- Supports the upper rear corner of a plastic machine cover from a steel column; one on each side, 200 a year.
- Datum: the column's flat top, at the first of two M16 screws. The second is 38 mm behind it. The column's top block is 40 mm wide, ends 22 mm ahead of the first screw, and the same screws hold it.
- The cover's rubber mount bears 329 mm behind the datum and 91 mm below it, on a face that leans forward by 11.7° from upright and looks backward. Its M6 screw is tightened to 3 N m from outside; nobody can hold a nut behind it. The cover's wall there also slopes by 3° from side to side.
- The cover's roof leaves about 27 mm above the column's top, and the M16 heads are 16 mm high.
- Load: part of a 7 kg cover, shaken as the machine turns.

A single strip can reach from the column to the mount with one bend. It is S235 sheet, 4 mm thick and 35 mm wide, laser cut, bent and zinc plated. At 4 mm the M16 heads end 20 mm above the column, so the roof clears them by about 7 mm.

The arm lies on the column under the two screws already there, through 17.5 mm holes, and runs back to the cover. The tab then turns down by 78°, which sets it parallel to the leaning wall as seen from the side. It doesn't follow the wall's 3° from side to side, so the gap varies by 0.9 mm across the 18 mm rubber. That is about 0.5 mm either way on a thickness of 3 mm, which the rubber takes up.

The mount's hole is tapped M6 in the tab itself. Four threads hold a 3 N m screw, and no nut has to be reached. The steel round the thread also gives the mount's metal sleeve a firm face, so the screw can't crush the rubber. The tab carries on past the hole to a length of 109 mm.

CAD program (build123d, mm):

```python
"""Shroud stay. From the column's top to the shroud's back; its tab is tapped, and the mount's ferrule bears on it.

x runs backward and z up. The brief's datum, on the column's top block at the first screw, lies at x = 190, y = 0, z = 1141;
COLUMN_TOP is the face under that block.
"""

import math
from build123d import *

def tan(degrees):
    return math.tan(math.radians(degrees))


CLEAR = {3: 3.4, 4: 4.5, 5: 5.5, 6: 6.6, 8: 9, 10: 11, 12: 13.5, 16: 17.5}
RAIL_Y = 165
COLUMN_TOP = 1086
STOP_T = 55
STOP_X = 168
STOP_SCREWS = (190, 228)
SHROUD_EDGE = 280
SHROUD_WALL = 4
ROOF_Z = 1166
STERN_X = 574
NOSE_DRAFT = 3
BACK_FOOT = (STERN_X, 790)
BACK_TOP = (496, ROOF_Z)
GROMMET_T = 3
STAY_T, STAY_W, STAY_TAB, STAY_HOLE, STAY_THREAD = 4, 35, 109, 91, 6
DOWN = (Align.CENTER, Align.CENTER, Align.MAX)
X, Y, Z = Vector(1, 0, 0), Vector(0, 1, 0), Vector(0, 0, 1)


def at(origin, z=Z, x=None):
    """A place with its own z, and x, along the given ways."""
    return Plane(origin, x_dir=x or (Y if abs(Vector(z).X) > 0.9 else X), z_dir=z).location


def hole(d, depth):
    Cylinder(d / 2, depth, align=DOWN, mode=Mode.SUBTRACT)


def folded(points, thickness, radius):
    """The section of a bent strip, whose middle line runs through the points."""
    with BuildLine(mode=Mode.PRIVATE) as line:
        FilletPolyline(*points, radius=radius + thickness / 2)
    left, right = (line.wire().offset_2d(thickness / 2, side=s, closed=False) for s in (Side.LEFT, Side.RIGHT))
    ends = [[w @ 0, w @ 1] for w in (left, right)]
    caps = [Edge.make_line(a, min(ends[1], key=lambda b: (a - b).length)) for a in ends[0]]
    return Face(Wire([*left.edges(), *right.edges(), *caps]))


BACK_WAY = Vector(BACK_TOP[0] - BACK_FOOT[0], 0, BACK_TOP[1] - BACK_FOOT[1]).normalized()
BACK_OUT = Y.cross(BACK_WAY)
STAY_Z = COLUMN_TOP + STOP_T
STAY_PAD = (Vector(BACK_FOOT[0], 0, BACK_FOOT[1]) + BACK_WAY * ((STAY_Z - STAY_HOLE - BACK_FOOT[1]) / BACK_WAY.Z)
            + BACK_OUT * ((SHROUD_EDGE - RAIL_Y) * tan(NOSE_DRAFT) - SHROUD_WALL - GROMMET_T))
STAY_CORNER = STAY_PAD - BACK_OUT * STAY_T / 2 + BACK_WAY * ((STAY_Z + STAY_T / 2 - (STAY_PAD - BACK_OUT * STAY_T / 2).Z) / BACK_WAY.Z)
STAY_LINE = [(STOP_X, STAY_Z + STAY_T / 2), *((p.X, p.Z) for p in (STAY_CORNER, STAY_CORNER - BACK_WAY * STAY_TAB))]

with BuildPart() as p:
    extrude(Plane.XZ * folded(STAY_LINE, STAY_T, STAY_T), STAY_W / 2, both=True)
    with Locations(*((x, 0, STAY_Z + STAY_T) for x in STOP_SCREWS)):
        hole(CLEAR[16], STAY_T)
    with Locations(at(STAY_PAD, BACK_OUT)):
        hole(STAY_THREAD, STAY_T)

result = p.part
```
